- Fixed half of the hinge between cushion and back of a toy kart's seat. It must hold the back by friction at any angle from 9 to 17 degrees behind upright.
- Datum: the hinge line; x forward, y along the line.
- The back ends in a round bar on that line, 3.2 mm thick and 15.8 long. A neck 7.4 mm wide joins it in the middle. The bar is pushed in from behind and pulled out by hand.
- Above: the cushion's underside at z = 1.6, with sockets for studs (4.85 mm across, 1.7 high) at x = 8 and 16.
- Below: smooth supports at z = -1.6, from x = 4.1 forward.
- Beside: cushion plates from x = 4.1 forward, with inner faces at y = ±4.1.
- Load: the back's weight, 0.7 N mm at most.
- 200,000 a year, snapped many times.

The repeated snapping picks the material: acetal springs back well and keeps its slip when dry.

Forward of 4.1 mm the free slot is 8.2 mm wide and 3.2 high, so the body is a hollow 1x2 plate with two studs. A neck 7.6 mm wide carries it back to 1.8 mm from the hinge line, 0.2 clear of the bar.

Two clips stand beside the neck, 7.6 mm apart, so the back's own neck turns between them. Each is 4.1 mm wide with 1.1 mm jaws. The bore is 0.09 mm tighter than the bar, and that squeeze gives the friction. I estimate 17 N mm when new and half after creep, still far above 0.7; both need a test.

The mouth faces the rear and is 2.9 mm wide, so each jaw opens 0.15 mm as the bar passes, and flared lips guide it. The catch is shallow on purpose: a deeper one would strain the jaws more, and the back should pull off by hand.

Injection moulded, with two slides for the clips.

The part in FreeCAD (millimetres):

```python
"""Seat fork."""

import FreeCAD as App
import Part
from FreeCAD import Vector
from math import radians, tan

PITCH, GAP = 8, 0.2
UNIT = PITCH - GAP
PLATE = 3.2
STUD, STUD_H = 4.85, 1.7
BAR = 3.2  # the system's round bar
SOCKET = 4.8  # room for a stud between walls and posts, 0.05 tight
POST, WALL = PITCH - SOCKET, (UNIT - SOCKET) / 2
TOP = 1.1
DIMPLE = 2.6
PLAY, LEAD_IN = 0.1, 0.2
DRAFT = 0.5
LEAN = tan(radians(DRAFT))
FORK, JAW, JAW_MOUTH, PINCH = 7.6, 1.1, 2.9, 0.09  # the seat's clips: room between them, wall, opening, and how much tighter than their bar


def size(studs):
    return studs * PITCH - GAP


def drafted_block(length, width, height):
    x, y, inset = length / 2, width / 2, height * LEAN
    # makeWedge narrows along y, so it is turned upright
    wedge = Part.makeWedge(-x, 0, -y, inset - y, inset - x, x, height, y, y - inset, x - inset)
    return wedge.rotated(Vector(0, 0, 0), Vector(1, 0, 0), 90)


# The room under a piece: studs are gripped between its walls and its post
depth = PLATE - TOP
lean = depth * LEAN
post = Part.makeCone((POST - PLAY) / 2, POST / 2, 1.1).fuse(
    Part.makeCone(POST / 2, POST / 2 + lean, depth - 1.1, Vector(0, 0, 1.1))
)
underside = drafted_block(size(2) - 2 * WALL, size(1) - 2 * WALL, depth).cut(post)

plate = drafted_block(size(2), size(1), PLATE).cut(underside)
for x in (-PITCH / 2, PITCH / 2):
    shank = STUD_H - LEAD_IN
    stud = Part.makeCylinder(STUD / 2, shank, Vector(x, 0, PLATE)).fuse(
        Part.makeCone(STUD / 2, STUD / 2 - LEAD_IN, LEAD_IN, Vector(x, 0, PLATE + shank))
    )
    dimple = Part.makeCone(DIMPLE / 2, DIMPLE / 2 - PLAY, STUD_H, Vector(x, 0, PLATE - TOP))
    plate = plate.fuse(stud).cut(dimple)
plate.translate(Vector(1.5 * PITCH, 0, -PLATE / 2))

# The hinge line is the y axis, half a pitch from the plate
start = BAR / 2 + GAP
neck = Part.makeBox(PITCH / 2 + 1 - start, FORK, PLATE, Vector(start, -FORK / 2, -PLATE / 2))

bore = (BAR - PINCH) / 2
width = (size(2) - FORK) / 2
lip = 0.7 * BAR
throat = lip - BAR / tan(radians(65))
end = -size(2) / 2
axis = Vector(0, 1, 0)
jaw = Part.makeCylinder(bore + JAW, width, Vector(0, end, 0), axis)
jaw = jaw.fuse(Part.makeBox(UNIT / 2, width, PLATE, Vector(0, end, -PLATE / 2)))
jaw = jaw.cut(Part.makeCylinder(bore, width, Vector(0, end, 0), axis))
jaw = jaw.cut(Part.makeBox(PITCH, width, JAW_MOUTH, Vector(-PITCH, end, -JAW_MOUTH / 2)))
# the lips lead the bar in
lead = Part.makePolygon([
    Vector(-BAR, end, -lip),
    Vector(0, end, -throat),
    Vector(0, end, throat),
    Vector(-BAR, end, lip),
    Vector(-BAR, end, -lip),
])
jaw = jaw.cut(Part.Face(lead).extrude(axis * width))

fork = jaw.multiFuse([jaw.mirror(Vector(0, 0, 0), axis), neck, plate]).removeSplitter()

result = fork
Part.show(result)
```
